Small job: a floor beneath the robot's controller board, to keep loose cables and tools off the solder side.

The board is 50 x 62 mm. It stands on four pillars in a 40 x 52 mm rectangle, each with an M3 stud 6 mm long underneath. In the same four places, posts with M3 threads 8 mm deep come up from below. Your piece goes between posts and pillars, and the studs must still hold in the posts.

Measured from the middle of the rectangle along its 40 mm side, a counter box begins 31 mm away on one side and the mast 47 mm away on the other. The board weighs next to nothing, but people push plugs onto it. It has to insulate. Two a year.

A flat PETG plate does this: it insulates, and it prints lying down without supports.

Thickness is a matter of thread. The studs are 6 mm long, so a 3 mm plate leaves 3 mm of them in the posts, one diameter of M3. A thicker plate would take that away. Plugging forces run from pillar to post straight through the clamped plate, so it hardly bends and needs no ribs.

The plate is 52 x 76 mm, larger than the board on every side, and ends 5 mm short of the counter box. The four holes are 3.4 mm, loose enough for all the studs to find their threads, and the corners are rounded to 2 mm. It has no fixings of its own: the pillars clamp it.

The model, in build123d:

```python
"""Shelf."""

from build123d import *

CLEAR = {3: 3.4, 4: 4.5, 5: 5.5}
SHELF = (52, 76)
SHELF_T = 3
SHELF_PITCH = (40, 52)


def grid(pitch, x=0, y=0):
    return [(x + i * pitch[0] / 2, y + j * pitch[1] / 2) for i in (-1, 1) for j in (-1, 1)]


def about(width, middle=0):
    return middle - width / 2, middle + width / 2


CUT = Mode.SUBTRACT


def slab(xs, ys, zs, r=0, mode=Mode.ADD, on=Plane.XY):
    """A rectangle with corner radius r, extruded between two heights."""
    with BuildSketch(on.offset(min(zs))) as sketch:
        with Locations((sum(xs) / 2, sum(ys) / 2)):
            size = abs(xs[1] - xs[0]), abs(ys[1] - ys[0])
            RectangleRounded(*size, r) if r else Rectangle(*size)
    extrude(sketch.sketch, abs(zs[1] - zs[0]), dir=on.z_dir, mode=mode)


def bosses(d, zs, at=((0, 0),), mode=Mode.ADD, on=Plane.XY):
    with BuildSketch(on.offset(min(zs))) as sketch:
        with Locations(*at):
            Circle(d / 2)
    extrude(sketch.sketch, abs(zs[1] - zs[0]), dir=on.z_dir, mode=mode)


def holes(d, zs, at=((0, 0),), on=Plane.XY):
    bosses(d, zs, at, CUT, on)


with BuildPart() as shelf:
    slab(about(SHELF[0]), about(SHELF[1]), (0, SHELF_T), 2)
    holes(CLEAR[3], (0, SHELF_T), grid(SHELF_PITCH))

result = shelf.part
```
